Three joints of a robot arm share one pinion, 1,800 a year, which sits on a servo motor's shaft and drives a spur gear of module 2 with 112 teeth at 138 mm centres, or 96 teeth at 122 mm. From the motor's flange face, the 24 mm shaft has its shoulder at 8 mm and its end at 37 mm, with an 8 mm wide key standing 3 mm proud and an M6 thread in the end; the mating gear's 18 mm face lies from 28 to 46 mm. The motor goes in with the pinion fitted, through a 64 mm hole, and the pinion then runs in grease at about 3,000 rpm with peaks of 49 N m.

Both centre distances give the same count: 2 x 138/2 - 112 = 26 teeth. The tip circle is then 56 mm and passes the 64 mm hole. I make the teeth 20 mm wide, 1 mm over the gear at each side, so small axial errors don't shorten the contact.

At 49 N m the tooth force is 49/0.026 = 1.9 kN, about 150 MPa at the tooth root. 42CrMo4 with hardened teeth takes that and resists wear at motor speed.

The gear lies partly beyond the shaft's end. So a 40 mm hub reaches back to the shaft's shoulder, and a 34 mm recess in the front goes down to 37.5 mm. An end washer and the head of an M6 screw fit inside it, and the screw draws the pinion against the shoulder. The keyway is broached right through the bore. The blank is turned and hobbed, and the bore is ground after hardening.

CAD program (FreeCAD, mm):

```python
"""Motor pinion."""

import math
import FreeCAD as App
import Part
from FreeCAD import Vector

LEAD_IN = 0.5
MAIN_MODULE, MAIN_PINION_TEETH = 2, 26
MOTOR_SEAT = 64
CENTRE_GEAR_FACE = 18
CENTRE_GEAR_WIDTH = 18
MOTOR_SHAFT, MOTOR_SHOULDER, MOTOR_SHAFT_END, MOTOR_KEY = 24, 8, 37, 8  # DIN 6885 key 8 x 7


def polar(radius, angle, z):
    return Vector(radius * math.cos(math.radians(angle)), radius * math.sin(math.radians(angle)), z)


def half_section(corners):
    """Corners (diameter, z) or (diameter, z, chamfer) as a face in radius and z."""
    spots, points = [Vector(c[0] / 2, 0, c[1]) for c in corners], []
    for before, here, after, corner in zip([spots[-1]] + spots[:-1], spots, spots[1:] + [spots[0]], corners):
        if len(corner) == 3:
            points += [here + (other - here).normalize() * corner[2] for other in (before, after)]
        else:
            points.append(here)
    return Part.Face(Part.makePolygon(points + [points[0]]))


def half_gap(module, teeth, radius, backlash):
    """Half the angle of the gap between two teeth at a radius, in radians."""
    pitch = module * teeth / 2

    def involute(r):
        angle = math.acos(min(1, pitch * math.cos(math.radians(20)) / r))
        return math.tan(angle) - angle

    return (math.pi * module + backlash) / 4 / pitch + involute(radius) - involute(pitch)


def tooth_gaps(module, count, start, end, backlash=0.16):
    """The gaps between spur teeth about z, one of the teeth on +x."""
    pitch = module * count / 2
    root, top = pitch - 1.25 * module, module * (count + 2) / 2 + 0.1
    foot = max(root, pitch * math.cos(math.radians(20)))

    def point(r, way):
        return polar(r, way * math.degrees(half_gap(module, count, r, backlash)), start - 1)

    middle = (foot + top) / 2
    edges = [Part.Arc(point(foot, -1), point(middle, -1), point(top, -1)).toShape(),
             Part.Arc(point(top, -1), Vector(top + 0.5, 0, start - 1), point(top, 1)).toShape(),
             Part.Arc(point(top, 1), point(middle, 1), point(foot, 1)).toShape()]
    if foot > root:
        edges.append(Part.makeLine(point(foot, 1), point(root, 1)))
    edges.append(Part.makeLine(point(root, 1), point(root, -1)))
    if foot > root:
        edges.append(Part.makeLine(point(root, -1), point(foot, -1)))
    gap = Part.Face(Part.Wire(edges)).extrude(Vector(0, 0, end - start + 2))
    return [gap.rotated(Vector(0, 0, 0), Vector(0, 0, 1), 360 * (k + 0.5) / count) for k in range(count)]


def keyway(width, top, start, end):
    """A DIN 6885 keyway in a hub, on +x; top counts from the axis."""
    return Part.makeBox(top, width, end - start, Vector(0, -width / 2, start))


TEETH_START = MOTOR_SEAT - CENTRE_GEAR_FACE - CENTRE_GEAR_WIDTH - 1
TEETH_END = MOTOR_SEAT - CENTRE_GEAR_FACE + 1
TIP = MAIN_MODULE * (MAIN_PINION_TEETH + 2)
PINION_FLOOR = MOTOR_SHAFT_END + 0.5
MOTOR_PINION = [(MOTOR_SHAFT, MOTOR_SHOULDER, LEAD_IN), (40, MOTOR_SHOULDER, LEAD_IN), (40, TEETH_START), (TIP, TEETH_START, LEAD_IN),
                (TIP, TEETH_END, 1), (34, TEETH_END, LEAD_IN), (34, PINION_FLOOR), (MOTOR_SHAFT, PINION_FLOOR)]

# A round piece: its half section revolved, then its keyway and teeth
pinion = half_section(MOTOR_PINION).revolve(Vector(0, 0, 0), Vector(0, 0, 1), 360)
# Turn the seam into a tooth gap, so that it splits no tooth
pinion = pinion.rotated(Vector(0, 0, 0), Vector(0, 0, 1), 180 / MAIN_PINION_TEETH)
pinion = pinion.cut(keyway(MOTOR_KEY, MOTOR_SHAFT / 2 + 3.3, MOTOR_SHOULDER, PINION_FLOOR))
pinion = pinion.cut(tooth_gaps(MAIN_MODULE, MAIN_PINION_TEETH, TEETH_START, TEETH_END))

result = pinion
Part.show(result)
```
